One side of a welding robot's forearm is an open belt room, and this part closes it. The room's rim is the datum face. Measured from the wrist axis to the rear and upward, its outline wraps four circles: radius 58 at (0, 0), 28 at (414, 10), 46 at (396, 68) and 812 at (320, −700), all in mm. Ten M4 threads are spaced evenly, 6 mm inside the outline, one of them at (−50.6, −12). A rubber gasket of 0.8 mm lies between.

At the wrist axis a pulley and its shaft stand out 29.2 mm from the rim; elsewhere nothing exceeds 22 mm.

This is the side that brushes past clamps and catches spatter, and the belt behind it must stay free of dust. It should add as little width as possible. We need 300 a year.

The cover takes spatter and knocks, which speaks for metal, and it is a curved shell over 450 mm long. At 300 a year a sand casting in A356 gives that shape from a cheap pattern and stays light.

The pulley sets the depth. The shell is 35 mm deep with a 4 mm wall, so with the gasket the inside lies 31.8 mm from the rim, 2.6 mm beyond the shaft's end.

The sides lean 3°, to draw from the sand, and the outer edge is rounded to 14 mm so that it slides off a clamp. Each of the ten screws sits in a notch, 10 mm wide at its floor, on a lug 4 mm thick. The heads stay within the outline, and short M4 screws do. Only the rim and the screws' seats are milled, the rim so that the gasket seals all round.

The model, in CadQuery:

```python
"""Right cover, drawn in its place on the forearm: x points out of the belt room, y to the rear, z up. The milled rim lies at x = 80, the wrist axis at y = -630, z = 0."""

import math
import cadquery as cq

FOREARM_LENGTH = 630  # from the origin forward to the wrist axis
CLEAR = 4.5  # M4, ISO 273 medium
SPOT = 8  # counterbore for M4
DRAFT = 1.2


def right(x):
    return cq.Workplane("YZ", origin=(x, 0, 0))


def wrap(circles, grow=0):
    """The outline that wraps circles (u, v, radius) anticlockwise, as arcs (start, middle, end) joined by tangents."""
    circles = [(u, v, r + grow) for u, v, r in circles]
    normals = [
        math.atan2(v2 - v1, u2 - u1) - math.acos((r1 - r2) / math.hypot(u2 - u1, v2 - v1))
        for (u1, v1, r1), (u2, v2, r2) in zip(circles, circles[1:] + circles[:1])
    ]
    arcs = []
    for k, (u, v, r) in enumerate(circles):
        first, sweep = normals[k - 1], (normals[k] - normals[k - 1]) % math.tau
        arcs.append([(u + r * math.cos(first + f * sweep), v + r * math.sin(first + f * sweep)) for f in (0, 0.5, 1)])
    return arcs


def outline(circles, x=0, grow=0):
    """That outline as a closed wire on the plane at x."""
    arcs = wrap(circles, grow)
    sketch = right(x).moveTo(*arcs[0][0])
    for (_, middle, b), (c, *_) in zip(arcs, arcs[1:] + arcs[:1]):
        sketch = sketch.threePointArc(middle, b).lineTo(*c)
    return sketch.close()


def along(circles, grow, count, first):
    """Evenly spaced points on an outline; the first lies so far from its start."""
    wire = outline(circles, grow=grow).val()
    length = wire.Length()
    points = [wire.positionAt((first / length + k / count) % 1) for k in range(count)]
    return [(round(p.y, 1), round(p.z, 1)) for p in points]


J5_Y = -FOREARM_LENGTH
SIDE = ((J5_Y, 0, 58), (-216, 10, 28), (-234, 68, 46), (-310, -700, 812))  # the outline of each side, in y and z
RIM_X = 80
COVER_X, COVER_WALL, COVER_EDGE = 115, 4, 14
COVER_POINTS = along(SIDE, -6, 10, 82)
COVER_LUG, COVER_NOTCH = 4, 10  # under the cover screws' heads; the notches that they lie in
COVER_STOCK = 1.6
COVER_DRAFT = 3
COVER_RIM = RIM_X - COVER_STOCK
COVER_HEIGHT = COVER_X - COVER_RIM


def shell_body(inset, notch_from):
    """The cover's skin, or its room so far inside it: drafted, with rounded edges and a notch for each screw."""
    edge = along(SIDE, 0, 400, 0)
    body = (
        outline(SIDE, COVER_RIM, -inset)
        .extrude(COVER_HEIGHT - inset, taper=COVER_DRAFT)
        .faces(">X")
        .edges()
        .fillet(COVER_EDGE - inset)
    )
    for u, v in COVER_POINTS:
        near = min(edge, key=lambda e: math.dist(e, (u, v)))
        scale = 18 / math.dist(near, (u, v))
        end = (u + (near[0] - u) * scale, v + (near[1] - v) * scale)
        notch = outline(
            ((u, v, COVER_NOTCH / 2), (*end, COVER_NOTCH / 2)), COVER_RIM + notch_from, inset
        ).extrude(COVER_HEIGHT, taper=-DRAFT)
        body = body.cut(notch)
    return body


def make_right_cover():
    skin = shell_body(0, COVER_LUG + 2 * COVER_STOCK)
    room = shell_body(COVER_WALL, 0)
    rim_stock = right(RIM_X).circle(900).extrude(-12)
    return (
        skin.cut(room)
        .cut(rim_stock)
        .copyWorkplane(right(RIM_X + COVER_LUG + COVER_STOCK))
        .pushPoints(COVER_POINTS)
        .cboreHole(CLEAR, SPOT, COVER_STOCK, COVER_LUG + COVER_STOCK)
    )


result = make_right_cover()
```
